A floor-standing post helps to carry an overhead crane track. This part joins the post to the floor.

- Post: square hollow section, 200 mm across with a 6 mm wall, centred on the part and welded to it.
- Floor: four M16 anchors at the corners of a 280 mm square about the post's centre.
- Load: 8 kN downward, acting 550 mm to one side of the post's centre.
- The track hangs 3,550 mm above the floor, so any tilt at the foot is magnified there.
- Anchor nuts must be reachable with a spanner once the post is welded on.
- Dry indoor cleanroom; the surface is wiped.
- 12 a year.

The offset load tips the post with 8 kN x 0.55 m = 4.4 kN m. Over the 280 mm between anchors, that pulls one pair with at most 15.7 kN.

A flat plate of S235 does the job, cut to outline with its holes and painted with the post. The anchors stand 40 mm outside the post's wall, so the plate bends with 630 N m. At 360 mm wide and 20 mm thick it sees 26 MPa. Strength would allow less, but stiffness counts: a lift of 0.1 mm across the anchors moves the track by 1.3 mm.

The 360 mm square leaves 30 mm of metal outside each hole. The holes are 20 mm, which gives M16 anchors 2 mm of room all round for errors in drilling the floor. Between the post's corner and each hole about 50 mm stay free for weld and spanner. Corners are rounded to 15 mm. A fifth 20 mm hole lies in the middle, under the hollow of the post.

The model, in build123d:

```python
"""Column foot."""

from math import radians, sin, tan
from build123d import *

FOOT, FOOT_T, FOOT_HOLES = 360, 20, 280  # for the building's four M16 floor anchors
HIGH = (Align.CENTER, Align.CENTER, Align.MAX)


def top(z):
    return Plane.XY.offset(z)


def grid(length, width):
    return [(x * length / 2, y * width / 2) for x in (-1, 1) for y in (-1, 1)]


def both_ways(size):
    return (-size / 2, size / 2)


def holes(face, spots, d, depth):
    """Flat-bottomed holes into a face."""
    flip = -1 if face.z_dir.Z < -0.5 else 1
    with Locations(face), Locations(*[(x, flip * y) for x, y in spots]):
        Cylinder(d / 2, depth, align=HIGH, mode=Mode.SUBTRACT)


def outline(corners, plane=Plane.XY):
    """A face from (x, y) or (x, y, radius) corners."""
    corners = [(Vector(c[0], c[1]), c[2] if len(c) > 2 else 0) for c in corners]
    if sum(a.cross(b).Z for (a, _), (b, _) in zip(corners, corners[1:] + corners[:1])) < 0:
        corners.reverse()
    turns = []
    for (before, _), (here, r), (after, _) in zip(corners[-1:] + corners, corners, corners[1:] + corners[:1]):
        back, on = (before - here).normalized(), (after - here).normalized()
        half = radians(back.get_angle(on)) / 2
        turns.append([here + back * (r / tan(half)), here + (back + on).normalized() * (r / sin(half) - r), here + on * (r / tan(half))] if r else [here])
    edges = []
    for turn, following in zip(turns, turns[1:] + turns[:1]):
        if len(turn) > 1:
            edges.append(Edge.make_three_point_arc(*turn))
        if (turn[-1] - following[0]).length > 1e-6:
            edges.append(Edge.make_line(turn[-1], following[0]))
    return plane * Face(Wire(edges))


def rounded(x, y, radius, plane=Plane.XY):
    return outline([(x[0], y[0], radius), (x[1], y[0], radius), (x[1], y[1], radius), (x[0], y[1], radius)], plane)


with BuildPart() as p:
    extrude(rounded(both_ways(FOOT), both_ways(FOOT), 15), FOOT_T)
    holes(top(FOOT_T), grid(FOOT_HOLES, FOOT_HOLES) + [(0, 0)], 20, FOOT_T)

result = p.part
```
